In a diesel's cylinder head, pushrods work two pairs of valves and an injector through three levers side by side. One design of lever must serve all three places.

Take the pivot shaft's axis as datum, with the tappets at rest.

- Pivot: fixed shaft, 28.04 mm, with an oil hole under each lever. The levers stand at 32 mm pitch.
- Pushrod side: an M14 × 1.5 adjusting screw, 55 mm out, with its ball's centre 4.5 mm below the axis. Its lock nut bears 27 mm above the ball's centre.
- Valve side: a flat steel top to press down, 75 mm out and 6 mm above the axis.
- Swing: up to about 10 degrees, 750 times a minute.
- Worst load: 10 kN from the injector's pushrod.
- The housing's floor is 27 mm below the axis.

Each engine takes 18, so 900 a year.

The injector sets the strength, and the valve levers share its shape, so there is one pattern and one spare. At 900 a year, investment casting gives the cranked arms and bosses nearly finished. C45 can be hardened locally where the pad rubs.

The arms are 16 mm thick and deepen toward the hub. The weakest section is beside the screw's boss, 12 mm from the load and 14 mm deep: 10,000 × 12 / (16 × 14² / 6) = 230 MPa.

The hub is 31.8 mm wide, so neighbours on a 32 mm pitch keep 0.2 mm between them. The shaft takes 10 + 10 × 55 / 75 = 17.3 kN, which is 19 MPa over the 28.1 mm bore. The hub's 44 mm diameter clears the floor by 5 mm.

The pad is a 10 mm radius, 20 mm wide, so it rolls on the flat top as the lever swings. A 2.5 mm hole in the top of the hub lets oil run down both arms.

The model, in CadQuery:

```python
"""Rocker."""

import math
import cadquery as cq

VALVE_AT = 32
VALVE_L = 195
BRIDGE_H = 16
ROCKER_Y, ROCKER_Z, ROCKER_SHAFT_D, ROCKER_PAD = 75, 205, 28, 10
ADJUSTER_D = 14
ADJUSTER_BOSS = (9, 27)
BALL_DROP = 4.5
TIP_Z = VALVE_L + BRIDGE_H
MODULE = 4
CRANK_TEETH = 36
CAM_TEETH = 72


def meshing(centre, teeth, z, side):
    """Centre, at height z, of a gear that meshes with the one at centre; teeth is the sum of both."""
    return centre[0] + side * math.sqrt((MODULE * teeth / 2) ** 2 - (z - centre[1]) ** 2), z


CAM = meshing((0, 0), CRANK_TEETH + CAM_TEETH, 172.5, 1)

PUSH_ARM, PAD_RISE = CAM[0] - ROCKER_Y, TIP_Z + ROCKER_PAD - ROCKER_Z
ROCKER_W, ROCKER_BORE = VALVE_AT - 0.2, ROCKER_SHAFT_D + 0.1

low, high = (z - BALL_DROP for z in ADJUSTER_BOSS)

arms = (
    cq.Workplane("YZ", origin=(-8, 0, 0))
    .polyline([
        (PUSH_ARM, high - 7),
        (0, 38),
        (-ROCKER_Y, PAD_RISE + 7),
        (-ROCKER_Y, PAD_RISE - 3),
        (-15, 2),
        (15, -4),
        (PUSH_ARM, low + 6.5),
    ])
    .close()
    .extrude(16)
    .edges("|X").edges(">Z").fillet(30)
)
valve_pad = cq.Workplane("YZ", origin=(-10, -ROCKER_Y, PAD_RISE)).circle(ROCKER_PAD).extrude(20)
hub = cq.Workplane("YZ", origin=(-ROCKER_W / 2, 0, 0)).circle(22).extrude(ROCKER_W)
boss = cq.Workplane("XY", origin=(0, PUSH_ARM, low)).circle((ADJUSTER_D + 10) / 2).extrude(high - low)

# The inside corners where the arms meet the hub, the valve pad and the adjuster boss
corners = (
    cq.selectors.BoxSelector((-9, -23, -23), (9, 23, 23), boundingbox=True)
    + cq.selectors.BoxSelector(
        (-9, -ROCKER_Y - 11, PAD_RISE - 11), (9, -ROCKER_Y + 11, PAD_RISE + 11), boundingbox=True
    )
    + cq.selectors.BoxSelector((-9, PUSH_ARM - 13, low + 0.5), (9, PUSH_ARM, high - 0.5), boundingbox=True)
)
body = arms.union(valve_pad).union(hub).union(boss).edges(corners).fillet(1)

shaft_bore = cq.Workplane("YZ", origin=(-VALVE_AT, 0, 0)).circle(ROCKER_BORE / 2).extrude(2 * VALVE_AT)
adjuster_hole = cq.Workplane("XY").center(0, PUSH_ARM).circle(ADJUSTER_D / 2).extrude(40)
oil_hole = cq.Workplane("XY").circle(2.5 / 2).extrude(40)  # the small hole lets oil run down the arms

result = body.cut(shaft_bore).cut(adjuster_hole).cut(oil_hole)
```
